We need the motor pinion for the waist of a palletizing robot, 300 a year. It drives a spur gear of 111 teeth, module 2.5, 20° pressure angle and 25 mm width, at a centre distance of 170 mm.

The motor shaft is 35 mm in diameter and 27 mm long from its shoulder to its end. It has a 10 mm key whose top is 20.5 mm from the centre, and an M8 thread in its end. The wheel's near face lies 2 mm beyond the shaft's shoulder. Peak torque is 120 N m either way, at up to 2,400 rpm, with frequent reversals. The stage runs in grease and should have about 0.2 mm of backlash, half of it from this gear.

The centre distance leaves 2 × 170 / 2.5 − 111 = 25 teeth. At a pitch radius of 31.25 mm, 120 N m is 3,840 N at the tooth. Over 25 mm of face that bends the root with about 180 MPa, reversing, and the flanks of the small gear meet most often. So I use 16MnCr5, hobbed and case-hardened, with the bore ground afterwards.

The width is 27.5 mm for two reasons. It covers the wheel's whole face, from 2 mm before it to 0.5 mm past it. It also stands 0.5 mm proud of the shaft's end, so a washer under the M8 screw clamps the pinion against the shoulder and not the shaft itself.

The keyway clears the key by 0.3 mm on top and leaves about 7 mm of steel below the tooth roots. Both mouths of the bore have a 1 mm chamfer to start it on the shaft. The teeth are thinned by 0.1 mm.

CAD program (FreeCAD, mm):

```python
"""Waist pinion."""

import math
import FreeCAD as App
import Part
from FreeCAD import Vector


def polar(radius, angle):
    return Vector(radius * math.cos(math.radians(angle)), radius * math.sin(math.radians(angle)), 0)


LEAD = 1
shaft, key, key_top = 35, 10, 20.5
module, teeth = 2.5, 25
pinion_width = 27.5  # each pinion stands proud of its shaft, so that the end screw clamps it
BACKLASH = 0.1


def gear_outline(module, teeth):
    """Involute spur teeth of 20 degrees, one of them on +x."""
    pitch, pressure = module * teeth / 2, math.radians(20)
    base, root, tip = pitch * math.cos(pressure), pitch - 1.25 * module, pitch + module

    def half(radius):
        roll = math.acos(min(1, base / radius))
        return math.degrees((math.pi * module / 2 - BACKLASH) / (2 * pitch) + math.tan(pressure) - pressure - math.tan(roll) + roll)

    flank = [max(base, root), pitch, tip]
    edges = []
    for k in range(teeth):
        turn = k * 360 / teeth
        rising = [polar(r, turn - half(r)) for r in flank]
        falling = [polar(r, turn + half(r)) for r in reversed(flank)]
        start, end = polar(root, turn - half(root)), polar(root, turn + half(root))
        if base > root:
            edges.append(Part.LineSegment(start, rising[0]).toShape())
        edges.append(Part.Arc(*rising).toShape())
        edges.append(Part.Arc(rising[-1], polar(tip, turn), falling[0]).toShape())
        edges.append(Part.Arc(*falling).toShape())
        if base > root:
            edges.append(Part.LineSegment(falling[-1], end).toShape())
        edges.append(Part.Arc(end, polar(root, turn + 180 / teeth), polar(root, turn + 360 / teeth - half(root))).toShape())
    return Part.Face(Part.Wire(edges))


def keyed_bore(length):
    """A bore with its keyway to DIN 6885."""
    bore = Part.makeCylinder(shaft / 2, length)
    keyway = Part.makeBox(key_top + 0.3, key, length, Vector(0, -key / 2, 0))
    return bore.fuse(keyway).removeSplitter()


pinion = gear_outline(module, teeth).extrude(Vector(0, 0, pinion_width))
pinion = pinion.cut(keyed_bore(pinion_width))

# lead-in chamfers at both ends of the bore
wide, narrow = shaft / 2 + LEAD, shaft / 2 - LEAD
pinion = pinion.cut(Part.makeCone(wide, narrow, 2 * LEAD))
pinion = pinion.cut(Part.makeCone(narrow, wide, 2 * LEAD, Vector(0, 0, pinion_width - 2 * LEAD)))

result = pinion.removeSplitter()
Part.show(result)
```
